Two small cabinet doors close an opening in a 1.2 mm sheet wall. This part borders the opening below, and a second copy borders it above.

- Datum: opening's middle, rear face of the wall, opening's lower edge.
- Opening: 595 mm wide, 568 mm high.
- Hinge pins: M6 thread, upright, at x = ±285 and 7.8 mm behind the datum face. They are screwed in from the side away from the door.
- A centre post that stops the doors stands on the part from 16.8 to 28.8 mm behind the wall, 34 mm wide.
- Load: one 2 kg door on each lower pin, and the pull of a hand on an open door.
- The wall is thin and must not flex at the opening's edge.
- Indoors; 300 a year.

An angle does both jobs: its level leg stands square to the wall, so it stiffens the edge and carries pins and post, and the other leg joins it to the wall. I fold it from 1.21 mm DC01 and weld it to the wall.

The level leg is 32 mm deep, 3 mm more than the post needs. The other leg lies 20 mm down the wall's rear face. At 619 mm the rail laps the opening by 12 mm at each end.

An M6 thread would have little more than one pitch in this sheet, so each pin gets a self-clinching nut in an 8.7 mm hole. The hole's edge is only 3.4 mm from the outside of the fold and would be pulled out of round by folding. Both holes are therefore drilled afterwards, in a jig. They lie symmetrically, so the same piece turned over makes the lintel.

The nuts also set the fold's inside radius, 0.8 mm. A nut's 11 mm body reaches to 2.3 mm from the outside of the fold. With a radius of 1.5 mm the flat inside would begin only at 2.7 mm, and the nut would sit on the curve by 0.4 mm. With 0.8 mm it begins at 2.0 mm, which clears the nut by 0.3 mm; DC01 folds that tight without cracking.

The model, in CadQuery:

```python
"""Door rail. Sill, and upside down the lintel."""

import cadquery as cq

SHEET = 1.21
BEND = 0.8  # inside radius; tight, so that the hinge nuts seat on the flat
CLINCH = {3: (4.2, 6.3, 1.5), 4: (5.4, 7.9, 2), 6: (8.7, 11, 4)}  # shank, body, height
KNEE_Y = 270
DOOR_X = 297.5
DOOR_GAP = 2.5
DOOR_DEEP = 18
HINGE_IN = 10
HINGE_X, HINGE_Y = DOOR_X - DOOR_GAP - HINGE_IN, KNEE_Y + DOOR_DEEP / 2
DOOR_RAIL_DEEP = 32

rail = (
    cq.Workplane("YZ")
    .polyline([
        (DOOR_RAIL_DEEP, 0),
        (0, 0),
        (0, -20),
        (SHEET, -20),
        (SHEET, -SHEET),
        (DOOR_RAIL_DEEP, -SHEET),
    ])
    .close()
    .extrude(DOOR_X + 12, both=True)
)
rail = rail.edges(cq.selectors.NearestToPointSelector((0, 0, 0))).fillet(BEND + SHEET)
rail = rail.edges(cq.selectors.NearestToPointSelector((0, SHEET, -SHEET))).fillet(BEND)

hinge_y = HINGE_Y - KNEE_Y - SHEET
rail = (
    rail.copyWorkplane(cq.Workplane("XY"))
    .pushPoints([(-HINGE_X, hinge_y), (HINGE_X, hinge_y)])
    .hole(CLINCH[6][0], SHEET)
)

result = rail
```
